- Keeps three 1.5 mm leads in an open channel on the back of a gimbal's cranked arm, and closes the back of the joint at its lower end.
- Datum: the joint's axis, y up along the arm's back.
- Arm: flat round the axis, 33 mm across, and up to y 19.2. There the back leans forward by 44 degrees and runs on for 49.5 mm. This strap is 18 mm wide.
- Channel: 5 mm wide, in the middle, 2.6 mm deep.
- Screws: four M2 on a 26.4 mm circle at 45 degrees round the axis, which also hold the joint. Two M2 threads, 10 mm apart, 44.4 mm up the slope from the bend.
- Load: only the leads' spring and careless fingers.
- Showers. The arm's weight counts. 300 a year.

The cover carries almost nothing, so it is 0.8 mm sheet. 5052-H32 takes the bend without cracking and can be anodised. It is laser-cut flat and bent once, by 44 degrees over an inside radius of 1 mm, to follow the arm's back.

The lower end is a 33 mm disc that covers the whole back of the joint. It shares the joint's four screws, so that end needs no fasteners of its own.

From the disc a strap 15 mm wide runs up the slope. It laps the 5 mm channel by 5 mm on each side, which leaves room for the two upper screws beside the leads. It stays inside the 18 mm arm, so no sharp edge stands out. The strap stops about 1.6 mm short of the slope's top.

The model, in OpenSCAD:

```openscad
// Arm cover. Lies on the back of the yaw arm; its own y runs up from the roll axis.

$fn = 96;
eps = 0.01;

M2_FREE = 2.4;
JOINT_D = 33;
JOINT_PCD = 26.4;
ROTOR_FACE = 16.3;
YAW_Y = -135;
BALL_Z = 82;
ROLL_Y = -84;
BASE_Z = 149.5;
BASE_SEAT = 3.5;
YAW_Z = BASE_Z + BASE_SEAT;
CRANK_Z = YAW_Z - ROTOR_FACE;  // top face of the yaw arm
CRANK_REAR_T = 4.5;
CRANK_BEND = 21;
CRANK_KNEE = -35.5;
CRANK_REACH = ROLL_Y - YAW_Y;
CRANK_DROP = CRANK_Z - BALL_Z;
CRANK_BACK = CRANK_REACH + CRANK_REAR_T;
CRANK_SLOPE = atan2(CRANK_BACK - CRANK_BEND, -CRANK_KNEE);
CUTTER_R = 3.2;  // inside corners where the strap leaves the disc
ARM_COVER_T = 0.8;
ARM_COVER_W = 15;
ARM_COVER_BEND_R = 1;
ARM_COVER_STRIP = 47.5;
ARM_COVER_PITCH = 10;
ARM_COVER_HOLE = 44;
ARM_COVER_SETBACK = ARM_COVER_BEND_R * tan(CRANK_SLOPE / 2);
ARM_COVER_FLAT = CRANK_DROP + CRANK_KNEE - ARM_COVER_SETBACK;
BEND_STEPS = 24;

// The children with their inside corners rounded.
module blended(radius) {
    offset(r = -radius) offset(delta = radius) children();
}

// A joint's disc with a strap that leaves it along +y.
module disc_and_strap(reach, width) {
    blended(CUTTER_R) {
        circle(d = JOINT_D, $fn = 192);
        translate([-width / 2, 0]) square([width, reach]);
    }
}

// One face of the bent sheet, from the start of the bend to the strip's end.
function bent_edge(r) = concat(
    [for (i = [0 : BEND_STEPS])
        let (a = CRANK_SLOPE * i / BEND_STEPS)
        [ARM_COVER_FLAT + r * sin(a), -ARM_COVER_BEND_R + r * cos(a)]],
    [[ARM_COVER_FLAT + r * sin(CRANK_SLOPE) + ARM_COVER_STRIP * cos(CRANK_SLOPE),
      -ARM_COVER_BEND_R + r * cos(CRANK_SLOPE) - ARM_COVER_STRIP * sin(CRANK_SLOPE)]]
);

// Side view of the sheet, swept across the full width of the disc.
module bent_sheet() {
    inner = bent_edge(ARM_COVER_BEND_R);
    outer = bent_edge(ARM_COVER_BEND_R + ARM_COVER_T);
    rotate([90, 0, 90])
        linear_extrude(JOINT_D + 2, center = true)
            polygon(concat(
                [[-JOINT_D / 2 - 1, 0]],
                inner,
                [for (i = [len(outer) - 1 : -1 : 0]) outer[i]],
                [[-JOINT_D / 2 - 1, ARM_COVER_T]]
            ));
}

module arm_cover_seat() {
    translate([0, ARM_COVER_FLAT + ARM_COVER_SETBACK, 0])
        rotate([-CRANK_SLOPE, 0, 0])
            translate([0, ARM_COVER_SETBACK + ARM_COVER_HOLE, 0])
                children();
}

difference() {
    intersection() {
        bent_sheet();
        translate([0, 0, -ARM_COVER_STRIP])
            linear_extrude(ARM_COVER_STRIP + ARM_COVER_T + 1)
                disc_and_strap(ARM_COVER_FLAT + ARM_COVER_STRIP, ARM_COVER_W);
    }

    for (a = [45 : 90 : 315])
        rotate([0, 0, a])
            translate([JOINT_PCD / 2, 0, -eps])
                cylinder(d = M2_FREE, h = ARM_COVER_T + 2 * eps);

    arm_cover_seat()
        for (x = [-ARM_COVER_PITCH / 2, ARM_COVER_PITCH / 2])
            translate([x, 0, -eps])
                cylinder(d = M2_FREE, h = ARM_COVER_T + 2 * eps);
}
```
